Base of a meter's gear train, in a dry capsule. Datum: centre of its top face, z up.

- Case: 65 mm bore, floor at z −6.4; key 2.2 wide at 180°, from radius 30.6 out.
- Iron dish below: radius 22, up to z −2.2.
- Dial: underside z 20, 2.5 thick, 2.2 mm holes at radius 29.5, at −20°, 100°, 220°. Two fingers under it, up to 2 wide and 2.4 long, reach down to z 15.05 over the thick axle's ends, at (−16, −14.43) and (−16, 19.48).
- Centre shaft 2.9 mm at (0, 0), widening above z 1.7.
- Shafts 1.5 mm, shoulders z 1.3, at (−1.57, −10.38), (5.72, −17.59), (15.57, −15.91), (17.38, −6.33), (22.12, 2.48), (15.69, 9.80), (11.67, 18.96), (1.93, 18.40), (−7.50, 15.94).
- Axles along y, centred at (−16, 2.53), loaded from above with wheels on: 2 × 36.5 at z 14, wheels y −12.95 to 17.4; 1.5 × 33.5 at z 5.6, pinions 2.75 long from y −8.75, −3.55, 1.65, 6.85.
- 20,000 yearly.

Ten bearings, two axle seats and the dial's supports have to keep their places, so one acetal moulding carries them all; acetal is stiff and moulds to close sizes.

The plate is 2 mm thick, which clears the iron dish by 0.2 mm. Bosses 1.2 mm high lengthen the bearings without filling that gap. Bores have 0.15 mm of play. Three feet stand on the case's floor, a notch takes the key, and three pillars end in 2.28 mm pegs that grip the dial.

Two posts hold both axles in slots open at the top and closed at the ends. The thin axle drops through first. The slot is narrower below the thick axle's seat, so that one rests at z 14, and the dial's two fingers, which enter the slots from above, keep it from lifting. Five comb walls, 1.6 mm thick, support the thin axle from below and keep its pinions apart.

The model, in FreeCAD:

```python
"""Lower plate. Each axle is laid in from above with its wheels on it; a comb spaces the carry pinions and backs their axle."""

import FreeCAD as App
import Part
from FreeCAD import Vector
from math import acos, atan2, cos, degrees, dist, radians, sin, tan

CASE_BORE = 32.5
CASE_FLOOR_Z = 85.6
END_PLAY = 0.3
PLATE_Z, PLATE_T, DIAL_Z, DIAL_T = 92, 2, 112, 2.5
FRAME_H = DIAL_Z - PLATE_Z
PILLAR_R, PILLAR_ANGLE, PEG_D, FOOT_R = 29.5, -20, 2.2, 27
MODULE = 0.5
JOURNAL_D = 1.5
TIGHT = 0.08
CENTRE_D, GEAR_PLAY, AXLE_PLAY, BEARING_H = 2.9, 0.15, 0.1, 1.2  # with the journals pushed apart the train's contact ratio is still 1.15
POINTER_R, POINTER_FIRST, POINTER_STEP = 18.5, -72, 52
ROLLERS = 5
ROLLER_PITCH = 5.2
ROLLER_X = -16
ROLLER_Z = 106
COUNT_MODULE = 0.6
ROLLER_TEETH = 20
CARRY_TEETH = 8
DRUM_W = 3
DRIVE_W = 5.5
CARRY_Z = ROLLER_Z - COUNT_MODULE * (ROLLER_TEETH + CARRY_TEETH) / 2
ROLLER_AXLE, CARRY_AXLE, POST_T = (2, 36.5), (1.5, 33.5), 4.2  # diameter and length; they drop into slots with closed ends
DRUM_Y = [ROLLER_PITCH * (ROLLERS // 2 - k) for k in range(ROLLERS)]
POST_Y = (DRUM_Y[-1] - DRUM_W / 2 - 0.95 - POST_T / 2, DRUM_Y[0] + DRUM_W / 2 + DRIVE_W + 0.5 + POST_T / 2)
AXLE_Y = sum(POST_Y) / 2
WORM_X = ROLLER_X + 8.5
TRAIN = {  # teeth of the wheel that is driven and of the pinion that drives on, from the top level down
    "Centre pinion": (0, 9), "Star gear": (33, 9), "Tenths gear": (32, 10), "First idler": (30, 9), "Units gear": (30, 10),
    "Second idler": (30, 9), "Tens gear": (30, 10), "Third idler": (30, 9), "Hundreds gear": (30, 26), "Worm": (13, 0)}
GEARS = list(TRAIN)
DRAFT = 0.6
GATE_ROOM = 0.6  # for the stub of a gate that faces another piece


def lean(height, angle=DRAFT):
    return height * tan(radians(angle))


def polar(radius, angle):
    return radius * cos(radians(angle)), radius * sin(radians(angle))


def bearing(a, b):
    return degrees(atan2(b[1] - a[1], b[0] - a[0]))


def rod(d, z0, z1, draft=0):
    """A round from z0, where it is d across, to z1."""
    height = abs(z1 - z0)
    base, direction = Vector(0, 0, z0), Vector(0, 0, z1 - z0)
    if draft == 0:
        return Part.makeCylinder(d / 2, height, base, direction)
    return Part.makeCone(d / 2, d / 2 - lean(height, draft), height, base, direction)


def peg(d, z0, z1, point):
    """A round from z0 up to z1, with a cone of that length to lead it in."""
    tip = Part.makeCone(d / 2, d / 2 - 0.4, point, Vector(0, 0, z1 - point))
    return rod(d, z0, z1 - point).fuse(tip)


def rectangle(length, width, z):
    x, y = length / 2, width / 2
    return Part.makePolygon([Vector(-x, -y, z), Vector(x, -y, z), Vector(x, y, z), Vector(-x, y, z), Vector(-x, -y, z)])


def pad(length, width, z0, z1, draft=DRAFT):
    """A block from z0, where it has its size, to z1."""
    less = 2 * lean(abs(z1 - z0), draft)
    return Part.makeLoft([rectangle(length, width, z0), rectangle(length - less, width - less, z1)], True, True)


def gate_flat(radius, z0, z1):
    """What a rim loses toward +x, so that the stub of its gate lies inside its circle; parted at z0."""
    return pad(4, 20, z0, z1, -DRAFT).translated(Vector(radius - GATE_ROOM + 2, 0, 0))


def centre_distance(k):
    """Between gear k and the one that it drives."""
    return MODULE * (TRAIN[GEARS[k]][1] + TRAIN[GEARS[k + 1]][0]) / 2


def between(a, b, k):
    """Where gear k meshes with its neighbours at a and b, to the right of the line between them."""
    first, second, span = centre_distance(k - 1), centre_distance(k), dist(a, b)
    x, y = polar(first, bearing(a, b) - degrees(acos((first**2 + span**2 - second**2) / (2 * first * span))))
    return a[0] + x, a[1] + y


SHAFTS = {0: (0, 0), **{2 + 2 * k: polar(POINTER_R, POINTER_FIRST + k * POINTER_STEP) for k in range(4)}}
SHAFTS |= {k: between(SHAFTS[k - 1], SHAFTS[k + 1], k) for k in (1, 3, 5, 7)}
SHAFTS[9] = (WORM_X, SHAFTS[8][1] - (centre_distance(8) ** 2 - (SHAFTS[8][0] - WORM_X) ** 2) ** 0.5)
AXLES = ((*ROLLER_AXLE, ROLLER_Z - PLATE_Z), (*CARRY_AXLE, CARRY_Z - PLATE_Z))
POST_H = ROLLER_Z - PLATE_Z + 3.5

plate = rod(2 * CASE_BORE - 0.35, 0, -PLATE_T, 1).cut(gate_flat(CASE_BORE, 0, -PLATE_T))

pillar = rod(3.8, 0, FRAME_H, DRAFT).fuse(peg(PEG_D + TIGHT, FRAME_H, FRAME_H + DIAL_T - 0.2, 0.9))
foot = rod(3, -PLATE_T, CASE_FLOOR_Z - PLATE_Z, 1)
for k in range(3):
    angle = PILLAR_ANGLE + 120 * k
    plate = plate.fuse(pillar.translated(Vector(*polar(PILLAR_R, angle), 0)))
    plate = plate.fuse(foot.translated(Vector(*polar(FOOT_R, angle), 0)))

for y in POST_Y:
    plate = plate.fuse(pad(7, POST_T, 0, POST_H).translated(Vector(ROLLER_X, y, 0)))
for y in DRUM_Y:
    plate = plate.fuse(pad(4, 1.6, 0, CARRY_Z - PLATE_Z).translated(Vector(ROLLER_X, y + 0.4, 0)))

for d, length, z in AXLES:
    room = length + END_PLAY
    axle = Part.makeCylinder((d + AXLE_PLAY) / 2, room, Vector(ROLLER_X, AXLE_Y - room / 2, z), Vector(0, 1, 0))
    slot = pad(d + AXLE_PLAY, room, 0, POST_H - z, -DRAFT).translated(Vector(ROLLER_X, AXLE_Y, z))
    plate = plate.cut(axle).cut(slot)

for k, at in SHAFTS.items():
    bore = (JOURNAL_D if k else CENTRE_D) + GEAR_PLAY
    plate = plate.fuse(rod(bore + 2, 0, BEARING_H, 1).translated(Vector(*at, 0)))
    plate = plate.cut(rod(bore, BEARING_H, -PLATE_T).translated(Vector(*at, 0)))

plate = plate.cut(Part.makeBox(4.2, 2.4, 10, Vector(-CASE_BORE - 2.1, -1.2, -5)))

result = plate.removeSplitter()
Part.show(result)
```
